- Purpose: covers the front of a folding drone's deck, round a lift-out battery. 30,000 a year, used outdoors.
- Datum: airframe centre, x aft, z up from the ground, mm.
- Frame: seam at z 32.2. Its webs, z 29.6 to 30.8, pass 1.7 x 6 screws from below at (−35, ±27.3).
- Outside: the given deck surface, half width 24.2 and crown 36.4 at x −67.4, growing to 33.6 and 41.1 at x −32.
- Nose strip: butts at x −67.4; tabs at (−62.3, ±18.5), tops z 32.2.
- Battery lid: from x −47 aft, y ±15.3. Its side wings' front edges slope from x −15.4 at z 26.2 to −21 at z 44.
- Folded motors: Ø18.2 at (−10.1, ±27.8), in arm cups of Ø19.1 that end at z 29.8.
- Hinge screws: (−49.5, ±23.8), shoulders end at z 30, then 5 mm of 2 mm thread.
- Springs round them: Ø6.8, pushing up with at most 19 N at z 35.
- Button: 8 mm square at (−54, 0), with a 9.8 mm flange, top z 37.2.

The battery and the folded motors leave a horseshoe: a nose with two limbs running aft. It is moulded in PC-ABS with a 1.2 mm wall, and stands at least 0.15 mm off the lid.

The hinge screws load it most. Each gets a boss 4.6 mm across at its foot, down to z 30, with a 1.6 mm hole 7 deep for the 5 mm thread. A hole of 5.8 would clear the screw, but leave 2.6 mm of solid plastic over it, which would sink; this one leaves 1.4 mm. Two crossed ribs, 0.6 mm thick at z 35, brace the boss and end there, where they seat the spring. They spread its 19 N into the skin with less plastic than a solid block. Ribs of 1 mm would still leave sinks on top: they would be 1.1 mm thick where they meet the 1.2 mm skin, and about 0.7 mm is the usual limit, which these keep to. The screw bosses' walls, up to 1.6 mm thick at the skin, can't come down to 0.7 mm and still hold the screws, so they may still mark the top. The mould needs a matt spark-eroded texture there, and the first mouldings must show whether that hides the marks.

Two more bosses stand on the frame's webs and take the 1.7 mm screws in 1.35 mm pilots. Posts end 0.05 mm above the strip's tabs and trap them. Solid, they would be 2.7 mm across at the skin, and would sink too: each is cored from below, up to the skin, with a hole 1.5 mm across at its mouth and about 4 mm deep, which leaves a wall of 0.7 mm. The button's opening is 8.3 mm square. A thickened patch round it ends at z 37.6, which keeps the flange in with 0.4 mm of float. The limbs' tips are cored out.

The model, in build123d:

```python
"""Front shell."""

import functools
import math
from build123d import *

ADD, CUT, KEEP = Mode.ADD, Mode.SUBTRACT, Mode.INTERSECT
SIDES = (-1, 1)
WALL = 1.2
DRAFT = 1
PLAY = 0.15  # a side, between mouldings
SEAM_Z = 32.2
DECK_ROWS = [  # x, half width, crown, keel, fullness of the crown
    (-70.5, 21.8, 35.4, 26.9, 3.8), (-67.5, 24.2, 36.4, 26.7, 3.6), (-64, 27.6, 37.6, 26.7, 3.2), (-60, 30.4, 38.7, 26.8, 2.9),
    (-55, 32.2, 39.6, 26.9, 2.6), (-47, 33.3, 40.4, 27, 2.5), (-32, 33.6, 41.1, 27, 2.5), (0, 33.6, 41.4, 27, 2.5),
    (30, 33.6, 41.1, 27, 2.6), (43, 33.6, 40.8, 27, 2.7), (53, 32.8, 40.4, 27, 2.9), (60, 31.4, 39.8, 27, 3.1),
    (65, 29.4, 38.9, 27.3, 3.3), (68, 26.8, 37.7, 27.7, 3.4), (70.6, 22.5, 36, 28.5, 3.5)]
TAIL_FACE = [(68.6, 40, 0), (71.1, 0, 380)]  # half of its plan
DECK_ROOM_END = 68.2
NOSE_X = -67.4  # where the strip meets the shells
WAIST_Y = 18
NOTCH = [(19.5, WAIST_Y, 4), (25.3, 22, 6), (27.5, 30.3, 2), (29.5, 33, 1), (30, 40, 0)]
NOTCH_ROOM = [(25, 16.7, 0.8), (25, 19.6, 0.8), (26.6, 22, 3), (28.7, 29.8, 1), (30.7, 32.6, 2), (31.2, 40, 0)]
DECK_SCREW = (35, 27.3)
DECK_SCREW_Z = 29.6
STRIP_PEG = (-62.3, 18.5)
BEVEL_Z, BEVEL_ANGLE = 38.8, 36  # along the top of the waist
BUTTON_X, BUTTON_W = -54, 8
BUTTON_Z, BUTTON_PLAY = 37.2, 0.4
HINGE_X, HINGE_Y = 49.5, 23.8
PIN_Z = (14.6, 30)
DETENT_SEAT_Z = 35
GUSSET_L, GUSSET_T, GUSSET_SEAT_D, GUSSET_SLOPE = 28, 0.6, 7.2, 68  # ribs grow to 0.7 thick at the skin, against sinks
LID_X = (-47, 38.6)
WELL_Y = 15.5
WING = [(-21, 44, 0), (-15.4, 26.2, 1.8), (15.4, 26.2, 1.8), (21, 44, 0)]
PILOT = 1.35
SLOPE = math.tan(math.radians(DRAFT))
ACROSS = Plane.XZ  # sketches of the side view; its normal is -y


def outline(corners, inset=0.0):
    """A face through corners (x, y, radius), drawn in by inset."""
    points = [Vector(c[0], c[1]) for c in corners]
    sense = math.copysign(1, sum(a.cross(b).Z for a, b in zip(points, points[1:] + points[:1])))
    turns = []
    for k, corner in enumerate(corners):
        come, go = (points[k] - points[k - 1]).normalized(), (points[(k + 1) % len(points)] - points[k]).normalized()
        angle = math.atan2(come.cross(go).Z, come.dot(go))
        left = Vector(-(come + go).Y, (come + go).X).normalized()
        at = points[k] + left * (sense * inset / math.cos(angle / 2))
        radius = corner[2] - inset * math.copysign(1, angle * sense) if corner[2] else 0
        run = max(radius, 0) * math.tan(abs(angle) / 2)
        middle = at + left * math.copysign(radius * (1 / math.cos(angle / 2) - 1), angle)
        turns.append((at - come * run, middle, at + go * run) if run > 0.01 else (at,))
    edges = []
    for turn, following in zip(turns, turns[1:] + turns[:1]):
        if len(turn) == 3:
            edges.append(Edge.make_three_point_arc(*turn))
        if (following[0] - turn[-1]).length > 1e-6:
            edges.append(Edge.make_line(turn[-1], following[0]))
    return Face(Wire(edges))


def span(x0, x1, y0, y1, r=0.0):
    return [(x0, y0, r), (x1, y0, r), (x1, y1, r), (x0, y1, r)]


def around(x, y, length, width, r=0.0):
    return span(x - length / 2, x + length / 2, y - width / 2, y + width / 2, r)


def both_sides(half):
    return [*half, *((x, -y, r) for x, y, r in reversed(half) if y)]


def pair(corners):
    return [[(x, s * y, r) for x, y, r in corners] for s in SIDES]


def turned(corners, angle, x=0.0, y=0.0):
    c, s = math.cos(math.radians(angle)), math.sin(math.radians(angle))
    return [(x + u * c - v * s, y + u * s + v * c, r) for u, v, r in corners]


def pad(shapes, start, end, mode=ADD, draft=DRAFT, inset=0.0, on=Plane.XY):
    """Extrudes a face or outlines from start to end; they narrow by draft on the way, or widen if it is negative."""
    faces = [shapes] if isinstance(shapes, Face) else [outline(corners, inset) for corners in (shapes if isinstance(shapes[0], list) else [shapes])]
    foot = on.offset(start)
    way = foot.z_dir * math.copysign(1, end - start)
    solids = extrude([foot * face for face in faces], amount=abs(end - start), dir=way, clean=False, mode=Mode.PRIVATE).solids()
    if draft:
        solids = [s.draft([f for f in s.faces() if abs(f.normal_at().dot(way)) < 0.5], Plane(foot.origin, z_dir=way), draft) for s in solids]
    add(solids, mode=mode)


def post(spots, d, start, end, mode=ADD, draft=DRAFT, on=Plane.XY):
    """Round bosses or holes, d across at start, which narrow by draft toward end."""
    high, radii = abs(end - start), (d / 2, d / 2 - abs(end - start) * math.tan(math.radians(draft)))
    with Locations(*(on.location * Pos(x, y, (start + end) / 2) for x, y in spots)):
        if draft:
            Cone(*(radii if end > start else radii[::-1]), high, mode=mode)
        else:
            Cylinder(d / 2, high, mode=mode)


def hole(spots, d, start, end, on=Plane.XY):
    post(spots, d, start, end, CUT, 0, on)


def mirrored(spots):
    return [(x, s * y) for x, y in spots for s in SIDES]


def evenly(rows, count):
    """Rows at even steps, on curves through the given ones that never overshoot them."""
    steps = [math.dist(a[:4], b[:4]) ** 0.6 for a, b in zip(rows, rows[1:])]
    rates = [[(v - u) / h for u, v in zip(a, b)] for a, b, h in zip(rows, rows[1:], steps)]
    slopes = [rates[0], *([2 * p * q / (p + q) if p * q > 0 else 0 for p, q in zip(a, b)] for a, b in zip(rates, rates[1:])), rates[-1]]
    out = []
    for i in range(count):
        s, k = i * sum(steps) / (count - 1), 0
        while k < len(steps) - 1 and s > steps[k]:
            s, k = s - steps[k], k + 1
        t, h = s / steps[k], steps[k]
        out.append([(1 + 2 * t) * (1 - t) ** 2 * a + t * (1 - t) ** 2 * h * p + t * t * (3 - 2 * t) * b + t * t * (t - 1) * h * q
                    for a, b, p, q in zip(rows[k], rows[k + 1], slopes[k], slopes[k + 1])])
    return out


def arch(x, half, base, high, fullness):
    """A section of the deck on one side of its seam."""
    steps, lean, points = 14, 2 * SLOPE * abs(high), []
    for k in range(steps + 1):
        c, s = math.cos(math.pi * k / steps), abs(math.sin(math.pi * k / steps))
        r = (abs(c) ** fullness + s ** fullness) ** (-1 / fullness)
        points.append(Vector(x, (half - lean * r * s) * r * c, base + high * r * s))
    ways = [Vector(0, -lean, way * high) * (math.pi / steps) for way in (1, -1)]
    curve = Edge.make_spline(points, ways, parameters=list(range(steps + 1)), scale=False)
    return Face(Wire([curve, Edge.make_line(points[-1], points[0])]))


@functools.cache
def deck(side, wall=0.0):
    """The deck above (1) or below (-1) its seam, and a little past it; with a wall, the room in it."""
    rows = DECK_ROWS
    if wall:
        neighbours = list(zip(rows[:1] + rows[:-1], rows[1:] + rows[-1:]))
        grow = lambda a, b, i: wall * math.hypot(1, (b[i] - a[i]) / (b[0] - a[0]))
        rows = [(r[0], r[1] - grow(a, b, 1), r[2] - grow(a, b, 2), r[3] + grow(a, b, 3), r[4]) for r, (a, b) in zip(rows, neighbours)]
    base = SEAM_Z - side * (0.8 if wall else 0.4)
    with BuildPart() as body:
        loft([arch(x, half, base, (crown if side > 0 else keel) - base, full if side > 0 else 4.5) for x, half, crown, keel, full in evenly(rows, 26)])
    return body.part


def lid_end(end):
    return LID_X[end > 0] + end * 0.2


def shell_plan(end):
    """One end of the deck (-1 the nose) from above, round the battery."""
    face = TAIL_FACE if end > 0 else [(NOSE_X, 40, 0)]
    return both_sides([(lid_end(end), WELL_Y, 2.2), (end * 14, WELL_Y, 0), (end * 14, WAIST_Y, 0), *((end * x, y, r) for x, y, r in NOTCH), *face])


def room_plan(end, reach):
    return both_sides([(lid_end(end) + end * WALL, NOTCH_ROOM[0][1], 3.4), *((end * x, y, r) for x, y, r in NOTCH_ROOM), (reach, 41, 0)])


def deck_screws(end):
    return mirrored([(end * DECK_SCREW[0], DECK_SCREW[1])])


end = -1

hinges = mirrored([(end * HINGE_X, HINGE_Y)])
with BuildPart() as fittings:
    pad([turned(around(0, 0, GUSSET_L, GUSSET_T), a, x, y) for x, y in hinges for a in (-45, 45)], DETENT_SEAT_Z, 42, draft=-DRAFT)
    post(hinges, GUSSET_SEAT_D, DETENT_SEAT_Z, 42, KEEP, -GUSSET_SLOPE)
    post(hinges, 4.6, PIN_Z[1], 42, draft=-DRAFT)
    post(deck_screws(end), 3.8, DECK_SCREW_Z + WALL, 42, draft=-DRAFT)
    hole(hinges, 1.6, PIN_Z[1], PIN_Z[1] + 7)  # past the screw's tip, against sinks
    hole(deck_screws(end), PILOT, DECK_SCREW_Z, DECK_SCREW_Z + 6.6)
    if end < 0:
        post(mirrored([STRIP_PEG]), 2.6, SEAM_Z + 0.05, 42, draft=-DRAFT)
        post(mirrored([STRIP_PEG]), 1.5, SEAM_Z, 42, CUT)  # cores them out up to the skin
        pad(around(BUTTON_X, 0, BUTTON_W + 2.2, BUTTON_W + 2.2, 3), BUTTON_Z + BUTTON_PLAY, 42, draft=-DRAFT)
    else:
        pad(pair(span(lid_end(end) + 0.5, 72, 15, 16.1)), 35.5, 42, draft=-DRAFT)
with BuildPart() as room:
    add(deck(1, WALL))
    pad(room_plan(end, DECK_ROOM_END if end > 0 else -80), SEAM_Z - 0.2, 44, KEEP)
    add(fittings.part, mode=CUT)
with BuildPart() as feet:
    add(fittings.part)
    pad(span(-80, 80, -40, 40), SEAM_Z, 44, CUT, 0)
with BuildPart() as shell:
    add(deck(1))
    pad(shell_plan(end), SEAM_Z, 44, KEEP)
    pad(WING, -20, 20, CUT, 0, -PLAY, ACROSS)
    pad(pair([(0, WAIST_Y, 0), *((end * x, y, r) for x, y, r in NOTCH[:2]), (end * NOTCH[2][0], NOTCH[2][1], 0), (0, NOTCH[2][1], 0)]), BEVEL_Z - 0.2, 42, CUT, -BEVEL_ANGLE)
    add(room.part, mode=CUT)
    add(feet.part)
    post(mirrored([(end * 23.2, 18)]), 2, SEAM_Z, 39, CUT)  # cores out the tips
    if end < 0:
        pad(around(BUTTON_X, 0, BUTTON_W, BUTTON_W, 2), BUTTON_Z - 1, 44, CUT, 0, -PLAY)

result = shell.part
```
